We need a bumper that keeps four propellers off walls on a 15.5 g indoor quadcopter. Take the craft's centre and the floor as datum, z up, mm.

The rotor axes stand at ±18.5, ±18.5. Each propeller sweeps 29 across, between z = 16.5 and 19.3, with its nose at 21.0. Below it stands a motor 6.0 across.

The guard is held at the motors, between two body halves. The lower half gives a flat at z = 9.1. The upper half leaves a recess round each motor, 7.8 across and 1.15 high, with a notch 2.9 wide that points away from the craft's centre. Outside the notch the body is 9.7 across up to z = 10.5. The guard must lift off upward once the upper half is gone.

The whole craft has to fit 85 x 85 x 25. Children pick it up by the guard: allow 0.76 N on one corner. It also hits furniture and lands upside down. Quantity: 100,000 a year.

One closed rail follows the outside of all four rotors, with none between them, which saves length and mass. It is 1.2 thick and 1.9 high and comes to 75 x 75 overall. It reaches 4.5 beyond the blade tips; the nearest riser clears them by 2.7.

Four struts run out along the diagonals, under the propellers, then rise to the rail and end in tabs at z = 21.8, 0.8 above the noses. That is little for a hard upside-down landing, which needs a test.

A strut is 1.6 x 1.0 at its narrowest, 12.5 inside the tab: 0.76 x 12.5 / 0.267 = 36 MPa. Moist nylon yields near 45 and polypropylene near 30, so it is PA6, injection moulded. The rail leans outward by 0.6 over its height, so both faces draw without slides.

Each strut's inner end is a closed ring, 6.2 inside, 7.6 outside and 1.0 thick. It passes over the motor with 0.1 all round and can't unhook while the body is shut.

The part in FreeCAD (millimetres):

```python
"""Guard."""

import math
import FreeCAD as App
import Part
from FreeCAD import Vector

ARM = 18.5  # each rotor axis from both centre planes
DIAGONAL = ARM * math.sqrt(2)
SEAM = 9.1  # height of the joint between the shells
COLLAR_D = 9.7
MOTOR_D = 6.0
RAIL_R, RAIL_Z, RAIL_T, RAIL_H, RAIL_LEAN, RAIL_EDGE_R = 18.2, 19.2, 1.2, 1.9, 0.6, 0.3
WAIST, WAIST_R = 28.5, 3.5
STRUT_W, STRUT_T, STRUT_ROOT_W = 1.6, 1.0, 2.7
KNEE, KNEE_R, KNEE_INSIDE_R, KNEE_W, FLARE_START = 17.3, 1.6, 2.6, 4.4, 12.0
RISER_W, RISER_FLARE_R = 6.2, 1.6
WINDOW_W, WINDOW_START = 2.6, 15.4
TAB_W, TAB_TOP_W, TAB_H, TAB_T = 5.0, 3.9, 1.7, 0.8
EYE_D, EYE_PLAY = 7.6, 0.2  # the guard lifts off after the upper shell, and no lead is disturbed
RAIL_BOTTOM, RAIL_TOP = RAIL_Z - RAIL_H / 2, RAIL_Z + RAIL_H / 2
ORIGIN, UP = Vector(0, 0, 0), Vector(0, 0, 1)


def at_pods(shape):
    """Copies on the four rotor axes, each with its x pointing away from the body."""
    return [shape.translated(Vector(DIAGONAL, 0, 0)).rotated(ORIGIN, UP, 45 + 90 * i) for i in range(4)]


def outline(points, radii):
    """A closed wire through the points; radii gives the rounded corners by index."""
    corners = []
    for i, p in enumerate(points):
        if i not in radii:
            corners.append((p, p, p))
            continue
        r = radii[i]
        a = (points[i - 1] - p).normalize()
        b = (points[(i + 1) % len(points)] - p).normalize()
        half = a.getAngle(b) / 2
        setback = r / math.tan(half)
        middle = p + (a + b).normalize() * (r / math.sin(half) - r)
        corners.append((p + a * setback, middle, p + b * setback))
    edges = []
    for i, (start, middle, end) in enumerate(corners):
        if i in radii:
            edges.append(Part.Arc(start, middle, end).toShape())
        edges.append(Part.LineSegment(end, corners[(i + 1) % len(corners)][0]).toShape())
    return Part.Wire(edges)


# half the length of a straight waist
WAIST_HALF = ARM - math.sqrt((RAIL_R + WAIST_R) ** 2 - (WAIST + WAIST_R - ARM) ** 2)


def rail_line():
    """The rail's centre line: four lobes, joined by short straight waists."""
    pod = Vector(ARM, ARM, RAIL_Z)
    centre = Vector(WAIST + WAIST_R, WAIST_HALF, RAIL_Z)
    to_pod = (pod - centre).normalize()
    start = Vector(WAIST, WAIST_HALF, RAIL_Z)
    middle = centre + (to_pod + Vector(-1, 0, 0)).normalize() * WAIST_R
    end = centre + to_pod * WAIST_R
    far = pod + Vector(1, 1, 0).normalize() * RAIL_R
    # the second half of the lobe mirrors the first about the diagonal
    start_2, middle_2, end_2 = [Vector(p.y, p.x, p.z) for p in (start, middle, end)]
    quarter = [
        Part.LineSegment(Vector(WAIST, -WAIST_HALF, RAIL_Z), start).toShape(),
        Part.Arc(start, middle, end).toShape(),
        Part.Arc(end, far, end_2).toShape(),
        Part.Arc(end_2, middle_2, start_2).toShape(),
    ]
    return Part.Wire([edge.rotated(ORIGIN, UP, 90 * i) for i in range(4) for edge in quarter])


def rail_radius(z, side):
    """The radius of the rail's outer (1) or inner (-1) face, which lean outward."""
    return RAIL_R + side * RAIL_T / 2 + RAIL_LEAN * (z - RAIL_Z) / RAIL_H


def strut_section():
    """Strut, knee, riser and tab in a plane through a rotor axis."""
    top, deck, neck, root = RAIL_TOP + TAB_H, SEAM + STRUT_T, RAIL_BOTTOM - 0.3, EYE_D / 2 - 0.4
    outer, inner = 0.9, -0.9  # the riser is a little thinner than the rail
    tab = rail_radius(RAIL_TOP - RAIL_EDGE_R, inner)
    points = [(root, SEAM), (KNEE, SEAM), (rail_radius(neck, outer), neck), (rail_radius(RAIL_Z, outer), RAIL_Z), (tab + TAB_T + 0.05, RAIL_TOP),
              (tab + TAB_T, top), (tab + 0.07, top), (tab, RAIL_TOP - RAIL_EDGE_R), (rail_radius(neck, inner), neck), (KNEE - STRUT_T, deck), (root, deck)]
    return Part.Face(outline([Vector(x, 0, z) for x, z in points], {1: KNEE_R, 9: KNEE_INSIDE_R}))


def riser_window():
    bottom, height = SEAM - 1, RAIL_Z - SEAM + 1
    wide = (WINDOW_W + 0.1) / 2
    narrow = wide - height * math.tan(math.radians(0.6))
    x = WINDOW_START + wide
    # a slot with drafted walls, open to the outside
    end = Part.makeCone(wide, narrow, height, Vector(x, 0, bottom), UP, 180).rotated(Vector(x, 0, 0), UP, 90)
    walls = Part.Face(Part.makePolygon([
        Vector(x, -wide, bottom), Vector(x, wide, bottom), Vector(x, narrow, RAIL_Z), Vector(x, -narrow, RAIL_Z), Vector(x, -wide, bottom),
    ])).extrude(Vector(8 - 2 * wide, 0, 0))
    slot = end.fuse(walls).removeSplitter()

    y, top = WINDOW_W / 2 + 0.1, RAIL_BOTTOM - 0.15
    front = outline([Vector(0, -y, top - RAIL_Z), Vector(0, y, top - RAIL_Z), Vector(0, y, top), Vector(0, -y, top)],
                    {i: 1.0 for i in range(4)})
    return slot.common(Part.Face(front).extrude(Vector(2 * RAIL_R, 0, 0)))


def guard_strut():
    """One strut from its eye to its tab, about a rotor axis, reaching along +x."""
    top, wide = RAIL_TOP + TAB_H - 0.05, RISER_W / 2 + RISER_FLARE_R + 0.3
    half = [(KNEE_W / 2 - 0.1, SEAM - 1), (RISER_W / 2, RAIL_BOTTOM), (wide, RAIL_BOTTOM + 0.15), (wide, RAIL_Z), (TAB_W / 2 + 0.2, RAIL_Z),
            (TAB_W / 2, RAIL_TOP), (TAB_TOP_W / 2, top)]
    strut = strut_section().rotated(ORIGIN, UP, -40).revolve(ORIGIN, UP, 80)

    points = half + [(-y, z) for y, z in reversed(half)]
    front = outline([Vector(0, y, z) for y, z in points], {1: RISER_FLARE_R, 6: 0.5, 7: 0.5, 12: RISER_FLARE_R})
    strut = strut.common(Part.Face(front).extrude(Vector(2 * RAIL_R, 0, 0)))

    z = SEAM - 1
    root = [(2, 0), (2, STRUT_ROOT_W / 2), (COLLAR_D / 2 - 0.3, STRUT_ROOT_W / 2), (COLLAR_D / 2 + 0.9, STRUT_W / 2), (FLARE_START, STRUT_W / 2)]
    flare_end = (KNEE - 0.7, KNEE_W / 2 + 0.4)
    outside = [flare_end, (KNEE - 0.9, RISER_W), (RAIL_R + 3, RISER_W), (RAIL_R + 3, 0)]
    # the flare leaves the strut tangentially
    dx, dy = flare_end[0] - FLARE_START, flare_end[1] - STRUT_W / 2
    flare_r, turn = (dx ** 2 + dy ** 2) / (2 * dy), math.atan2(dy, dx)
    flare = Part.Arc(
        Vector(FLARE_START, STRUT_W / 2, z),
        Vector(FLARE_START + flare_r * math.sin(turn), STRUT_W / 2 + flare_r * (1 - math.cos(turn)), z),
        Vector(flare_end[0], flare_end[1], z),
    ).toShape()
    edges = Part.makePolygon([Vector(x, y, z) for x, y in root]).Edges + [flare]
    edges += Part.makePolygon([Vector(x, y, z) for x, y in outside]).Edges
    edges += [edge.mirror(ORIGIN, Vector(0, 1, 0)) for edge in reversed(edges)]
    plan = Part.Face(Part.Wire(edges))
    strut = strut.common(plan.extrude(Vector(0, 0, top)))

    strut = strut.cut(riser_window())

    # eye round the motor, trapped between the shells
    eye = Part.makeCylinder(EYE_D / 2, STRUT_T, Vector(0, 0, SEAM))
    eye = eye.cut(Part.makeCylinder((MOTOR_D + EYE_PLAY) / 2, STRUT_T, Vector(0, 0, SEAM)))
    return strut.fuse(eye).removeSplitter()


section = outline(
    [Vector(WAIST - RAIL_R + rail_radius(z, side), -WAIST_HALF, z)
     for z, side in ((RAIL_BOTTOM, -1), (RAIL_BOTTOM, 1), (RAIL_TOP, 1), (RAIL_TOP, -1))],
    {i: RAIL_EDGE_R for i in range(4)},
)
rail = rail_line().makePipeShell([section], True, False)
guard = rail.multiFuse(at_pods(guard_strut())).removeSplitter()

result = guard
Part.show(result)
```
